A heavy medical machine stands on two hollow steel beams, which are levelled on screw feet. This part takes each foot's stud in the beam.

- Beam: square section 200 × 200, wall 8, of weldable steel. It may be drilled vertically to suit, up to 70 mm.
- Foot: M20 stud, entering from below and reaching 230 above the beam's underside. Its pad stands on the slab, 25 below the beam's underside.
- An M20 lock nut, 30 across flats, tightens on the beam's upper side, 200 above the underside.
- Load: up to 30 kN downward per foot, with the pull of the floor anchors. The beam's walls must not dent.
- The stud must turn without binding while levelling.
- Indoors, dry. 1,800 a year.

The load has to reach the beam without bending an 8 mm wall, and the lock nut must not squeeze the hollow section. So the boss is a full-height column: 50 mm round bar, sawn to 200, which passes through both walls and is welded to each. S235 welds readily to the beam.

Only the lowest 40 mm is threaded, twice the stud's diameter. At the pitch diameter half of that length is metal and half is gap, so 30 kN gives 30,000 / (0.5 × π × 18.4 × 40) = 26 MPa of shear. Above the thread the bore opens to 22, so the stud turns freely and the tap has a short way to go. The wall there is still 14 thick, and the upper end gives the nut a full seat, since its corners measure about 35.

The model, in OpenSCAD:

```openscad
// Foot boss.

$fn = 96;

BEAM_H = 200;
LEVELLER_STUD = [20, 230];
BOSS_D = 50;
BOSS_THREAD_L = 40;
CLEAR_D = 22;

d = LEVELLER_STUD[0];
clear = CLEAR_D / 2;
r = BOSS_D / 2;

// Revolves a list of [radius, z] about z.
module turned(profile) {
    rotate_extrude()
        polygon(profile);
}

turned([
    [d / 2, 0],
    [r, 0],
    [r, BEAM_H],
    [clear, BEAM_H],
    [clear, BOSS_THREAD_L],
    [d / 2, BOSS_THREAD_L - 0.6]
]);
```
